Glowing line round the wheel cap of a small home robot, showing its status.
- Datum in mm: h outward along the wheel's axis, from the robot's centre.
- Light: 24 blue LEDs behind the wheel at radius 20.3, reaching the ring through hub windows between radius 16.5 and 21.5. It should look like an even line, not dots.
- Hub and tyre: flat seat at h 45. The tyre's bore is 25.7 in radius and ends at h 47.
- Cap: outside radius 24.3; its rim presses down at h 46.1. Its hooks pass through within radius 14.5.
- It turns with the wheel and is held only by the cap.
- Must stand being levered up with a thin tool to release the cap.
- 100,000 a year, indoors.

The LEDs sit further in than the line that should glow, so the ring has to collect light under the cap and bring it outward. Diffusing polycarbonate spreads it and is tough enough to be levered.

A flat flange, 1.1 thick, runs from radius 17 to the rim. It covers the hub's windows, but for 0.5 at their inner edge, and fills the space between seat and cap, so the cap traps it without fasteners. The bore of 17 clears the hooks.

At the outside the ring turns up into a lip 1.2 wide, the only part that shows. Its top slopes from h 47 at the tyre to 47.5 at the cap. There is 0.1 play to each.

The gate would leave a stub on the seat, so it sits in a dimple 0.5 deep in the back, with a swelling above that keeps the wall thickness.

CAD program (build123d, mm):

```python
"""Light ring."""

from build123d import *

RING_IN = 24.4
RING_OUT = 25.6
RING_TOP = 47
CAP_RIM = 47.5
RING_BORE = 17
RING_T = 1.1
RING_GATE_R, DIMPLE_D, DIMPLE_DEEP = 19.5, 3, 0.5  # the light ring's gate is sunk in its back
WEB_H = 45
UP = (Align.CENTER, Align.CENTER, Align.MIN)


def turned(points, mode=Mode.ADD):
    """A (radius, height) outline revolved about z. A third number rounds that corner."""
    with BuildSketch(Plane.XZ) as section:
        Polygon(*[point[:2] for point in points], align=None)
        for r, h, radius in (point for point in points if len(point) == 3):
            fillet(section.vertices().sort_by_distance((r, h, 0))[0], radius)
    revolve(section.sketch, Axis.Z, mode=mode)


with BuildPart() as ring:
    turned([(RING_BORE, WEB_H), (RING_OUT, WEB_H), (RING_OUT, RING_TOP), (RING_IN, CAP_RIM), (RING_IN, WEB_H + RING_T), (RING_BORE, WEB_H + RING_T)])
    with Locations((0, RING_GATE_R, WEB_H)):  # the gate's dimple, with a swelling over it that keeps the wall
        with Locations((0, 0, RING_T)):
            Cone(DIMPLE_D / 2 + 0.8, DIMPLE_D / 2 + 0.8 - DIMPLE_DEEP, DIMPLE_DEEP, align=UP)
        Cone(DIMPLE_D / 2, DIMPLE_D / 2 - DIMPLE_DEEP, DIMPLE_DEEP, align=UP, mode=Mode.SUBTRACT)

result = ring.part
```
